This is the foot of a desktop teaching robot arm. It lies on a desk that may not be drilled, and is taped or clamped there.

- The arm's base ring is fastened with six M3 x 6 screws through 3 mm lugs, evenly spaced on a 123 mm circle round the turning axis. Lugs reach 68.5 mm from the axis.
- The screws must bear repeated removal by students.
- A driver must reach an M3 screw, head 5.6 mm across, on the axis from below.
- The arm's tipping moment is about 1.3 N·m, stretched out level with its 0.15 kg payload.
- Students read the arm's turn in 10° steps from above.
- It stays within a 210 mm square, with room at the edge for clamps.
- 10,000 a year, for dry rooms.

The ring's load is small: the worst screw sees 2 × 1.3 / (6 × 0.0615) = 7.0 N. What matters is the thread, because screws driven again and again into thin wood strip it. So the plate is 4 mm plywood with six 4.6 mm holes for barbed M3 brass inserts, which fill its full thickness.

A square of 184 mm keeps inside the limit and leaves corners well outside the lugs for tape or clamps. An 8 mm hole in the middle passes the driver and the 5.6 mm screw head.

One laser set-up cuts the outline and burns the scale 0.3 mm deep. The insert holes are drilled in a jig, as their size sets the press fit. The scale's ring has a 74.5 mm radius, outside the lugs, with a tick every 10° and a longer one every 30°.

The part in FreeCAD (millimetres):

```python
"""Plate."""

import FreeCAD as App
import Part
from FreeCAD import Vector
from math import cos, radians, sin

PLATE_T = 4
PLATE, SCALE_R, TICK_STEP, TICK, LONG_TICK, LINE_W, BURN = 184, 74.5, 10, (71, 78.5), (68, 80), 0.6, 0.3
LUGS = 6
LUG_CIRCLE = 123
INSERT_HOLE = 4.6
DRIVER_HOLE = 8


def polar(radius, angle):
    return radius * cos(radians(angle)), radius * sin(radians(angle))


LUG_HOLES = [polar(LUG_CIRCLE / 2, 360 * k / LUGS) for k in range(LUGS)]


def scale_marks():
    z = PLATE_T - BURN
    ring = Part.makeCylinder(SCALE_R + LINE_W / 2, BURN, Vector(0, 0, z))
    ring = ring.cut(Part.makeCylinder(SCALE_R - LINE_W / 2, BURN, Vector(0, 0, z)))
    ticks = []
    for angle in range(0, 360, TICK_STEP):
        inner, outer = TICK if angle % 30 else LONG_TICK
        tick = Part.makeBox(outer - inner, LINE_W, BURN, Vector(inner, -LINE_W / 2, z))
        tick.rotate(Vector(0, 0, 0), Vector(0, 0, 1), angle)
        ticks.append(tick)
    return ring.multiFuse(ticks).removeSplitter()


plate = Part.makeBox(PLATE, PLATE, PLATE_T, Vector(-PLATE / 2, -PLATE / 2, 0))
plate = plate.cut(scale_marks())
for x, y in LUG_HOLES:
    plate = plate.cut(Part.makeCylinder(INSERT_HOLE / 2, PLATE_T, Vector(x, y, 0)))
plate = plate.cut(Part.makeCylinder(DRIVER_HOLE / 2, PLATE_T))  # for the base servo's centre screw

result = plate.removeSplitter()
Part.show(result)
```
